- Job: the socket on a boiler's sealed chamber into which the flue elbow plugs, turns and is locked.
- Datum: the centre of the spigot's mouth; depths run down.
- Chamber roof: 0.8 mm galvanised sheet with a 100.2 mm hole, its upper face 12 mm below the datum.
- Elbow: a 100 mm shoulder rests on the mouth. Its nose is 96.6 mm in diameter and 24 mm long. A 2 mm O-ring sits 19 mm down in a groove 93.9 mm across the bottom.
- Locking: a second groove, 3.4 mm wide and 93.9 mm across the bottom, runs round the nose 6 mm down. The elbow must lock at any angle and not lift.
- Load: elbow about 1 kg, plus knocks on the flue.
- Environment: incoming outdoor air, slight suction.
- Quantity: 20,000 a year.

A plain length of tube does this job. I saw it from 100 × 1.5 mm galvanised steel tube, which welds to the roof, and turn the ends. The bore can't stay as bought: welded tube has a bead inside and varies by some tenths, enough to stop the nose or let air past the O-ring. So I order the tube with the bead cut flush and the bore no wider than 97 mm, and after welding open it to 97.0–97.2 mm on an expanding mandrel.

The 97.0–97.2 mm bore gives the nose 0.2–0.3 mm of play a side and squeezes the O-ring to 1.55–1.65 mm, 22% down to 17%. At 26 mm long, the tube covers the whole nose with 2 mm over.

An O-ring pushed past a sharp edge is shaved. So the mouth opens by 0.7 mm in radius over the first 2 mm, to 98.4 mm, wider than the 97.9 mm over the ring. The slope is about 19°.

Two M3 holes stand 6 mm below the mouth, 100° apart, level with the locking groove. Screws in them reach into the groove, which runs all round, so any angle can be locked. The 1.5 mm wall gives each screw three threads. The holes are deburred inside, because the O-ring passes them.

The model, in OpenSCAD:

```openscad
// Air spigot.

$fn = 96;

FLUE_D = 100;
TUBE_WALL = 1.5;
// the lead-in on a tube's end that passes an O-ring
LEAD_W = 0.7;
LEAD_L = 2;
KEEP_Z = -6;
KEEP_ANGLES = [5, 105];
SPIGOT_L = 26;
M3 = [3, 0.5];

outside = FLUE_D / 2;
inside = FLUE_D / 2 - TUBE_WALL;

module spigot() {
    difference() {
        rotate_extrude($fn = 360)
            polygon([
                [inside, -SPIGOT_L],
                [outside, -SPIGOT_L],
                [outside, 0],
                [inside + LEAD_W, 0],
                [inside, -LEAD_L]
            ]);
        for (angle = KEEP_ANGLES)
            rotate([0, 0, angle])
                translate([0, 0, KEEP_Z])
                    rotate([0, 90, 0])
                        cylinder(d = M3[0], h = FLUE_D);
    }
}

spigot();
```
